The driven wheels of a light indoor robot car need tyres that grip smooth floors and let the car spin on the spot. The rim is rigid and made in one piece.

Rim, measured from its middle plane and axis, the same on both sides:
- Seat of radius 24.6 mm between 7.9 and 10.5 mm from the middle.
- Outside it, a lip of radius 26.75 mm out to 12.3 mm.
- Inside it, a rib of radius 26 mm.

Other needs:
- Rolling diameter 65 mm.
- The chassis edge stands 15 mm inboard of the middle plane.
- Load up to 3.2 N a wheel; driving force up to 0.8 N, or 2.4 N when the wheel is held still on a bench supply.
- Fitted by hand, without glue, and it must not creep round the rim.
- 4,000 a year.

Grip, and a fit that needs no glue, both point to a soft, stretchy material: natural rubber, pressed in a mould. It can be stripped off the core that forms the hollow inside.

Two beads, each 2.6 mm wide, fill the rim's seats. Their free radius is 23.8 mm, so they sit stretched by 0.8 / 23.8 = 3.4% and grip; their hold at 2.4 N is to be tested. Passing the lip stretches them by 12%, which hands can manage. The sidewalls lie round the lips and bring the width to 25 mm, 2.5 mm clear of the chassis.

Between the beads the tread is a 2.5 mm wall over air, which can give a little on the floor. It is crowned, about 0.8 mm lower toward the shoulders, so the middle carries most of the load and the tyre scrubs less when the car spins.

Four grooves run round it, 1 mm wide and 0.7 mm deep, which leaves 1.8 mm of rubber. Slanted sipes, 36 a side, cut the shoulders into blocks.

CAD program (build123d, mm):

```python
"""Tyre."""

from functools import cache
from math import atan2, degrees
from build123d import *

WHEEL_D = 65
TYRE_W = 25
TYRE_WALL, TYRE_CROWN, TYRE_SHOULDER = 2.5, 0.8, 2
GROOVE_W, GROOVE_DEPTH, GROOVES, SIPES, SIPE_ANGLE = 1, 0.7, (-7, -2.4, 2.4, 7), 36, 14
LIP_R, LIP_Z, LIP_T, SEAT_R, BEAD_W = 26.75, 12.3, 1.8, 24.6, 2.6
RIB_R = 26
TYRE_STRETCH = 0.8  # on the radius of the beads


def tread_r(z):
    """Radius of the crowned tread."""
    return WHEEL_D / 2 - TYRE_CROWN * (z / (TYRE_W / 2 - TYRE_SHOULDER)) ** 2


@cache
def make_tyre():
    side, lip, bead = TYRE_W / 2, LIP_Z - LIP_T, LIP_Z - LIP_T - BEAD_W
    inside, seat = side - TYRE_WALL - 0.3, SEAT_R - TYRE_STRETCH
    with BuildPart() as tyre:
        with BuildSketch(Plane.XZ) as section:
            with BuildLine():
                ThreePointArc((tread_r(side), -side), (WHEEL_D / 2, 0), (tread_r(side), side))
                ThreePointArc((tread_r(inside) - TYRE_WALL, -inside), (WHEEL_D / 2 - TYRE_WALL, 0), (tread_r(inside) - TYRE_WALL, inside))
                for way in (-1, 1):
                    Polyline(*[(r, way * z) for r, z in (
                        (tread_r(side), side), (LIP_R + 1.5, side), (LIP_R + 0.05, side - 0.6), (LIP_R + 0.05, lip), (seat, lip), (seat, bead),
                        (RIB_R + 0.3, bead), (RIB_R + 2, inside), (tread_r(inside) - TYRE_WALL, inside))])
            make_face()
            fillet(section.vertices().group_by(Axis.X)[-1], TYRE_SHOULDER)
            with Locations(*[(tread_r(z), z) for z in GROOVES]):
                Rectangle(2 * GROOVE_DEPTH, GROOVE_W, mode=Mode.SUBTRACT)
        revolve(axis=Axis.Z)
        middle = (GROOVES[2] + side) / 2
        slope = degrees(atan2(tread_r(GROOVES[2]) - tread_r(side), side - GROOVES[2]))
        for way in (-1, 1):  # slanted sipes from the inner grooves over the shoulders
            with PolarLocations(tread_r(middle), SIPES, way * 90 / SIPES), Locations(Location((0, 0, way * middle), (way * SIPE_ANGLE, -way * slope, 0))):
                Box(2 * GROOVE_DEPTH + 0.4, GROOVE_W, side - GROOVES[2] + 0.6, mode=Mode.SUBTRACT)
    return tyre.part


result = make_tyre()
```
